The core of a drone's propeller blade. The rest of the blade is formed round it under pressure, in a second step, and the core must stay centred meanwhile.

Datum: the axis of the pivot stud, which is 12 mm across.
- The finished blade is given. Its root is a disc 46 mm across and 17 mm high. Its shank is 40 mm wide and 14.5 mm thick. It is 88 mm wide and 12 mm thick at 195 mm, 6 mm thick at 630 mm, and ends at 730 mm.
- The maker can't mould solid sections much over 6 mm, in either step.
- The stud's bore lies in the core. The spinning blade pulls on it with 6.3 kN.
- The outer body must not slip off the core at the root.
- 160,000 a year.

Three equal layers divide the thick shank best: 14.5 mm becomes a core of 4.8 mm with 4.8 mm on each side. So the spar follows the blade's twist at a third of its thickness. It stops at 630 mm, where the blade is thin enough to be moulded solid.

It is injection moulded in PA6-GF30, stiff enough to stand the second shot and able to fuse with it.

The hub is 21 mm across and as high as the root, so the stud bears on 17 mm of one material: 6,300/(12 × 17) = 31 MPa. Its wall is 4.4 mm. A 5.2 mm web leads to a collar 11 mm high and 3.5 mm thick, and the outer body locks round that.

The hub holds the spar at one end of the second mould. Along the blade, five pairs of 4 mm pips, from 90 to 560 mm out, touch the mould above and below and keep the spar in the middle of the blade's thickness. Edgewise, pips that only touch the mould would let it swing about the pin in its bore, and at its tip the blade's leading edge is only 2 mm away, which a swing of 0.2° closes. So the pips at 320 and 560 mm stand 2 mm out of the blade at each end and sit in sockets in the second mould; their ends are trimmed off afterwards. The outer body's designer is asked for the sockets and the trimming. The sockets are 2 mm deep and fit closely edgewise, but are 2 mm longer than the pips along the blade, as 0.1% more or less shrinkage shifts the outer pips by 0.6 mm. A small rib brings its gate to the edge of the root.

The part in CadQuery (millimetres):

```python
"""Blade spar CCW."""

import math
import cadquery as cq

DRAFT = 1.0
SEAM = 127  # where a round face closes, clear of the partings
STUD_R = 57
STUD_D = 12
ROOT_D = 46
ROOT_T = 17
ROTOR_D = 1574
BLADE_LAND, BLADE_CREST, BLADE_CAMBER = 1.2, 0.22, 0.04
SPAR_END, SPAR_SHARE, SPAR_HUB_D, SPAR_WEB, SPAR_RIM, SPAR_RIM_H = 630, 1 / 3, 21, 5.2, (31, 38), 11  # the blade is moulded over a spar, so that each shot is thin enough
PIP_D, PIP_ROWS = 4, (90, 195, 320, 480, 560)  # pips centre the spar in the second mould
LONG_PIPS, PIP_REACH = (320, 560), 2  # these stand out of the blade, into sockets that hold the spar edgewise
BLADE_ROWS = [(0, 20, -20, 0, 14.5, 0, 0), (30, 20, -20, 0, 14.5, 0, 0), (60, 21, -22, 0, 14, 2, 0.1), (90, 23, -27, -0.5, 13.5, 7, 0.45),
              (120, 26, -38, -1.5, 13, 14, 0.85), (155, 29, -52, -2, 12.5, 17, 1), (195, 30, -58, -1.5, 12, 17, 1), (250, 30, -56, 0, 11.5, 15, 1),
              (320, 28, -52, 2, 10.5, 13, 1), (400, 26, -46, 5, 9.5, 11, 1), (480, 23, -41, 8.5, 8.5, 9, 1), (560, 20, -36, 12.5, 7, 8, 1),
              (630, 17, -32, 17, 6, 7, 1), (680, 14, -30, 20.5, 5, 6, 1), (710, 9, -29, 22.5, 4, 6, 1), (ROTOR_D / 2 - STUD_R, 0, -28, 24, 2.5, 6, 1)]


def sin(a):
    return math.sin(math.radians(a))


def tan(a):
    return math.tan(math.radians(a))


def rect(x0, x1, y0, y1):
    return [(x0, y0), (x1, y0), (x1, y1), (x0, y1)]


def pads(points, z0, z1, draft=DRAFT):
    """The outline drafted both ways from a parting."""
    lower, upper = (cq.Workplane("XY").polyline(points).close().extrude(z, taper=draft) for z in (z0, z1))
    return lower.union(upper)


def turned(profile):
    """The (radius, height) profile revolved."""
    return (
        cq.Workplane("XZ")
        .polyline(profile)
        .close()
        .revolve(360, (0, 0, 0), (0, 1, 0))
        .rotate((0, 0, 0), (0, 0, 1), SEAM)
    )


def pegs(d, z0, z1, draft=DRAFT):
    """A round drafted both ways from a parting; a negative draft gives a cored hole."""
    ends = [(d / 2 - abs(z) * tan(draft), z) for z in (z0, z1)]
    return turned([(0, z0), ends[0], (d / 2, 0), ends[1], (0, z1)])


def blade_skins(s, lead, trail, level, thick, pitch, foil, spar=False):
    """Points on the upper and the lower face: an oval shank that blends into a cambered aerofoil."""
    upper, lower = [], []
    front, back, share = (0.09 - 0.05 * foil, 0.91 - foil * (0.61 - 0.035 * thick), SPAR_SHARE) if spar else (0, 1, 1)
    for a in range(0, 361, 24):
        u = front + (back - front) * (math.radians(a) - 0.7 * sin(a)) / math.tau  # closer at the edges
        y, arch = lead + (trail - lead) * u, abs(4 * u * (1 - u))
        wing = math.sqrt(u / BLADE_CREST) * abs((1 - u) / (1 - BLADE_CREST)) ** ((1 - BLADE_CREST) / 2 / BLADE_CREST)
        half = share * (BLADE_LAND + (thick - BLADE_LAND) * (foil * wing + (1 - foil) * arch ** 0.3)) / 2
        z = level + y * tan(pitch) + foil * BLADE_CAMBER * (lead - trail) * arch
        upper.append(cq.Vector(s, y, z + half))
        lower.append(cq.Vector(s, y, z - half))
    return upper, lower


def curve(points):
    return cq.Edge.makeSpline(points, parameters=[float(i) for i in range(len(points))])


def blade_section(row, spar=False):
    upper, lower = blade_skins(*row, spar)
    return cq.Wire.assembleEdges([
        curve(upper),
        cq.Edge.makeLine(upper[-1], lower[-1]),
        curve(lower[::-1]),
        cq.Edge.makeLine(lower[0], upper[0]),
    ])


def blade_form():
    """The outside of blade and spar together."""
    blade = cq.Workplane(obj=cq.Solid.makeLoft([blade_section(row) for row in BLADE_ROWS]))
    flat = pads(rect(0.6 - ROOT_D / 2, ROOT_D, -ROOT_D, ROOT_D), -ROOT_T, ROOT_T, draft=0.6)  # where the gate is trimmed
    root = pegs(ROOT_D, -ROOT_T / 2, ROOT_T / 2, draft=0.6).intersect(flat)
    return blade.union(root).cut(pegs(STUD_D + 0.15, -ROOT_T / 2, ROOT_T / 2, draft=-0.55))


def spar_form():
    """Its hub and pips still stand out of the blade."""
    hub, (inner, outer), web, rim = SPAR_HUB_D / 2, (d / 2 for d in SPAR_RIM), SPAR_WEB / 2, SPAR_RIM_H / 2
    half = [(0, ROOT_T), (hub - 0.3, ROOT_T), (hub, web), (inner, web), (inner + 0.2, rim), (outer - 0.1, rim)]
    sections = [blade_section(row, spar=True) for row in BLADE_ROWS if row[0] <= SPAR_END]
    form = (
        cq.Workplane(obj=cq.Solid.makeLoft(sections))
        .union(turned([*half, (outer, 0), *((r, -z) for r, z in half[::-1])]))
        .union(pads(rect(-ROOT_D, -inner - 1, -1.4, 1.4), -1, 2.8))  # it brings the spar's gate to the outside
    )
    for row in BLADE_ROWS:
        if row[0] in PIP_ROWS:
            crest, belly = (skin[6] for skin in blade_skins(*row))
            form = form.union(pegs(PIP_D, -row[4], row[4], draft=2).translate((crest + belly) * 0.5))
    return form


def untrimmed_form():
    """The blade's outside, with room for the ends of the long pips, which are trimmed off after the second shot."""
    form = blade_form()
    for row in BLADE_ROWS:
        if row[0] in LONG_PIPS:
            crest, belly = (skin[6] for skin in blade_skins(*row))
            reach = (crest - belly).Length / 2 + PIP_REACH
            form = form.union(turned(rect(0, PIP_D, -reach, reach)).translate((crest + belly) * 0.5))
    return form


result = spar_form().intersect(untrimmed_form())
```
